This box joins the back of a welding robot's iron base to its connector panel and shelters the plugs. The base offers a flat vertical face with a cable opening 190 × 84 mm, centred 69 mm above the floor. Four M6 threads, 14 mm deep, lie 109 mm to each side and 36 mm above and below that centre. The panel is 278 × 140 × 4 mm with 8 mm corners, centred 90 mm above the floor. Its six M4 screws sit at -131, 0 and 131 mm across and 62 mm above and below its centre, and it must seal all round. Leave 35 mm behind it for leads, and a rim at least 25 mm deep round its outside. Stay below 180 mm, where the arm's turning part passes, and within 100 mm of the base's face. The only loads are plugs and cables pulled by hand, amid spatter and dust. We need 300 a year, without permanent moulds.

A deep open box with an inner ledge and pillars suits a cored sand casting in A356. The loads are small, so the walls are 5 mm, with 1.5° of draft.

The box is 296 × 158 mm at its rear and 84 mm long. The panel's seat lies 52 mm behind the base's face. That leaves 42 mm behind the panel for leads, and a rim of 28 mm beyond its outer face.

The seat is milled 280 × 142 mm, 1 mm clear of the panel on each side. The panel seals on a ledge 6 mm wide. Under each panel screw a pillar runs from the ledge to the front wall; it gives the M4 thread its 10 mm of depth and lets a riser on each corner feed the casting.

The front wall is spot-faced to 8 mm under the four M6 heads, which are reached from the open rear before the panel goes on.

The model, in build123d:

```python
"""Connector box, placed as on the robot: x runs forward from the upright axis that the arm turns about, z up from the floor.
The base's rear face is at x = -208 (NECK_X), and the box reaches backward from it."""

from collections import namedtuple
from functools import cache
from build123d import *

TO_BACK = Rot(0, -90, 0)
DRAFT = 1.5
STOCK = 3
PITCH = {3: 0.5, 4: 0.7, 5: 0.8, 6: 1, 8: 1.25, 10: 1.5}
TAP_DRILL = {3: 2.5, 4: 3.3, 5: 4.2, 6: 5, 8: 6.8, 10: 8.5}
CLEARANCE = {3: 3.4, 4: 4.5, 5: 5.5, 6: 6.6, 8: 9, 10: 11}
COUNTERBORE = {3: 6, 4: 8, 5: 9.5, 6: 11, 8: 15, 10: 18}


def corners(x, y):
    return [(x, y), (-x, y), (-x, -y), (x, -y)]


NECK_X = -208
WAY_W, WAY_H, WAY_Z = 190, 84, 69  # cable opening in the base's face
BOX_SCREWS = [(y, WAY_Z + z) for y, z in corners(109, 36)]
BOX_BACK, BOX_W, BOX_H, BOX_Z, BOX_WALL, BOX_FRONT_T = -292, 296, 158, 90, 5, 8
PANEL_X, PANEL_W, PANEL_H = -260, 278, 140
PANEL_SCREWS = [(y, z) for y in (-131, 0, 131) for z in (-62, 62)]
PANEL_LAND = 6  # the ledge that the panel is sealed on
PANEL = Location(Plane((PANEL_X, 0, BOX_Z), (0, 1, 0), (1, 0, 0)))  # z points into the box
UP, DOWN = (Align.CENTER, Align.CENTER, Align.MIN), (Align.CENTER, Align.CENTER, Align.MAX)


def outline(points, plane=Plane.XY):
    """A face from corners (u, v) or (u, v, radius)."""
    with BuildSketch() as sketch:
        with BuildLine():
            Polyline(*[p[:2] for p in points], close=True)
        make_face()
        for u, v, radius in [p for p in points if len(p) > 2]:
            fillet(sketch.vertices().sort_by_distance((u, v, 0))[0], radius)
    return facing_up(sketch.face(), plane)


def facing_up(face, plane):
    return plane * (face if face.normal_at().Z > 0 else -face)


def rounded(width, height, radius, plane=Plane.XY, at=(0, 0)):
    return outline([(at[0] + u, at[1] + v, radius) for u, v in corners(width / 2, height / 2)], plane)


def drafted(face, ahead, behind, mode=Mode.ADD):
    """Extrudes a face both ways from the parting, with draft."""
    for amount in (ahead, -behind):
        if amount:
            extrude(face, amount, taper=DRAFT, mode=mode)


def bore(d, depth, lead_in=0):
    Cylinder(d / 2, depth, align=DOWN, mode=Mode.SUBTRACT)
    if lead_in:
        Cone(d / 2, d / 2 + lead_in, lead_in, align=DOWN, mode=Mode.SUBTRACT)


def faced(d, stock):
    """Takes off what stands above the current locations."""
    Cylinder(d / 2, stock, align=UP, mode=Mode.SUBTRACT)


def drilled(at, points, d, depth, lead_in=0):
    with Locations(at), Locations(*points):
        bore(d, depth, lead_in)


def tapped(at, points, m, depth):
    """Threads of that depth, drilled three pitches deeper."""
    drilled(at, points, m, depth)
    drilled(at, points, TAP_DRILL[m], depth + 3 * PITCH[m])


def counterbored(at, points, m, grip, above):
    """Screw holes whose heads bear at the location."""
    drilled(at, points, CLEARANCE[m], grip + 1)
    with Locations(at), Locations(*points):
        faced(COUNTERBORE[m], above)


Threads = namedtuple("Threads", "at points m depth")


def on_back(x, points, m, depth):
    """Threads at points (y, z) in a face that looks backward."""
    return Threads(Pos(x, 0, 0) * TO_BACK, [(z, y) for y, z in points], m, depth)


BOX_THREADS = on_back(NECK_X, BOX_SCREWS, 6, 14)


def box_plan(x):
    return rounded(BOX_W, BOX_H, 7, Plane.YZ.offset(x), (0, BOX_Z))


@cache
def box_outside():
    with BuildPart() as box:
        drafted(box_plan(BOX_BACK), NECK_X + STOCK - BOX_BACK, 0)
    return box.part


@cache
def box_room():
    with BuildPart() as room:
        floor = NECK_X - BOX_FRONT_T - 2
        drafted(rounded(BOX_W - 2 * BOX_WALL, BOX_H - 2 * BOX_WALL, 6, Plane.YZ.offset(BOX_BACK), (0, BOX_Z)), floor - BOX_BACK, 0)
        fillet(room.faces().sort_by(Axis.X)[-1].edges(), 3)
        for y, z in PANEL_SCREWS:  # pillars under the panel
            reach = (y * 1.05, BOX_Z + z * 1.1)
            extrude(rounded(16 + 0.1 * abs(y), 16 + 0.2 * abs(z), 7, Plane.YZ.offset(PANEL_X - 2), reach), floor - PANEL_X + 2, mode=Mode.SUBTRACT)
        with BuildSketch(Plane(PANEL).offset(-2)):  # the ledge that the panel is sealed on
            Rectangle(BOX_W, BOX_H)
            RectangleRounded(PANEL_W - 2 * PANEL_LAND, PANEL_H - 2 * PANEL_LAND, 4, mode=Mode.SUBTRACT)
        extrude(amount=BOX_WALL + 2, mode=Mode.SUBTRACT)
        extrude(rounded(WAY_W, WAY_H, 12, Plane.YZ.offset(floor - 1), (0, WAY_Z)), NECK_X + STOCK - floor + 1)
    return room.part


PANEL_SEAT_THREADS = Threads(PANEL * Rot(0, 180, 0), PANEL_SCREWS, 4, 10)
BOX_HEADS = Pos(NECK_X - BOX_FRONT_T, 0, 0) * TO_BACK


@cache
def make_connector_box():
    with BuildPart() as box:
        add(box_outside())
        add(box_room(), mode=Mode.SUBTRACT)
        extrude(rounded(2 * BOX_W, 2 * BOX_W, 1, Plane.YZ.offset(NECK_X)), STOCK + 1, mode=Mode.SUBTRACT)
        extrude(rounded(PANEL_W + 2, PANEL_H + 2, 8, Plane(PANEL)), -STOCK, mode=Mode.SUBTRACT)
        tapped(*PANEL_SEAT_THREADS)
        counterbored(BOX_HEADS, BOX_THREADS.points, BOX_THREADS.m, BOX_FRONT_T, 4)
    return box.part


result = make_connector_box()
```
